Four supports at x, y ±91 mm from the centre of a hot plate hold its underside 35 mm above a pan, at 450 °C on top, while the posts below the pan should stay near 100 °C. Each meets a 7.15 mm hole in the 1.21 mm pan floor and an M6 thread 15 mm deep in a 12.7 mm post; on top it receives a 4 mm shoulder screw with 4 mm of M3 thread, against which the plate slides as it grows. It also passes through a sleeve of a loose spill tray, 11.3 mm inside and 12.7 mm outside, ending 24 mm above the pan floor, and must keep that tray from lifting; the load is 7 N of weight plus a 15 N sideways knock up to 47 mm above the pan, and 800 a year are needed.

Heat sets the shape. Stainless 303 conducts poorly and turns well, and a waist 5 mm in diameter and 21.3 mm long passes 16 × 19.6e-6 / 0.0213 × 350 = 5 W. A 10 mm rod would pass four times as much.

The waist is still strong enough: the knock gives 15 × (47 − 3) = 660 N·mm at its foot, or about 54 MPa. The spanner can twist it, though, as its torque passes through the waist: the 7 N·m usual for M6 would give 16 × 7000 / (π × 5³) = 285 MPa in shear, and soft 303 yields at about 120 MPa. Tighten to 2 N·m, which gives 81 MPa and still clamps the pan with about 1 kN.

The part is turned from 12.7 mm hexagon bar, left full for the top 10.7 mm. That gives the plate a broad seat, takes a spanner and holds 8 mm of M3 drilling without reaching the waist. Its underside stands 0.3 mm above the sleeve and is wider than the bore, so the tray cannot lift further.

The 10 mm foot passes the sleeve and clamps the pan to the post. A 7 mm spigot centres it in the pan; at 1 mm long it stays short of the post, so the foot bears first.

CAD program (FreeCAD, mm):

```python
"""Plate standoff. Screws the pan to its post. The waist holds back the heat; the hexagon carries the plate and keeps the spill tray down.
The origin lies on the support's own axis, on top of the pan floor"""

import math

import FreeCAD as App
import Part
from FreeCAD import Vector

STANDOFF_H, STANDOFF_AF, STANDOFF_WAIST, STANDOFF_TAP = 35, 12.7, 5, 6
STANDOFF_FOOT, STANDOFF_SPIGOT, STANDOFF_THREAD = (10, 3), (7, 1), 12
M6_RELIEF = (4.6, 2)
SLEEVE_L = 24
STANDOFF_NECK = SLEEVE_L + 0.3
DOWN = Vector(0, 0, -1)


def behind(depth):
    return App.Placement(Vector(0, 0, -depth), FLIP)


FLIP = App.Rotation(Vector(1, 0, 0), 180)


def m6_end(length):
    """A threaded end with its relief, standing on its shoulder."""
    thread = Part.makeCylinder(3, length - M6_RELIEF[1], Vector(0, 0, M6_RELIEF[1]))
    tip = max(thread.Edges, key=lambda e: e.CenterOfMass.z)
    thread = thread.makeChamfer(0.6, [tip])
    relief = Part.makeCylinder(M6_RELIEF[0] / 2, M6_RELIEF[1])
    return thread.fuse(relief)


def hexagon(flats):
    r = flats / 2 / math.cos(math.radians(30))
    points = [
        Vector(r * math.cos(math.radians(60 * i)), r * math.sin(math.radians(60 * i)), 0)
        for i in range(6)
    ]
    return Part.Face(Part.makePolygon(points + points[:1]))


head = hexagon(STANDOFF_AF).extrude(Vector(0, 0, STANDOFF_H - STANDOFF_NECK))
head.translate(Vector(0, 0, STANDOFF_NECK))
waist = Part.makeCylinder(STANDOFF_WAIST / 2, STANDOFF_NECK)
foot = Part.makeCylinder(STANDOFF_FOOT[0] / 2, STANDOFF_FOOT[1])
spigot = Part.makeCylinder(STANDOFF_SPIGOT[0] / 2, STANDOFF_SPIGOT[1], Vector(0, 0, 0), DOWN)
end = m6_end(STANDOFF_THREAD).transformed(behind(STANDOFF_SPIGOT[1]).toMatrix())
p = head.multiFuse([waist, foot, spigot, end]).removeSplitter()

top = Vector(0, 0, STANDOFF_H)
p = p.cut(Part.makeCylinder(1.5, STANDOFF_TAP, top, DOWN))
p = p.cut(Part.makeCylinder(1.25, STANDOFF_TAP + 2, top, DOWN))

result = p
Part.show(result)
```
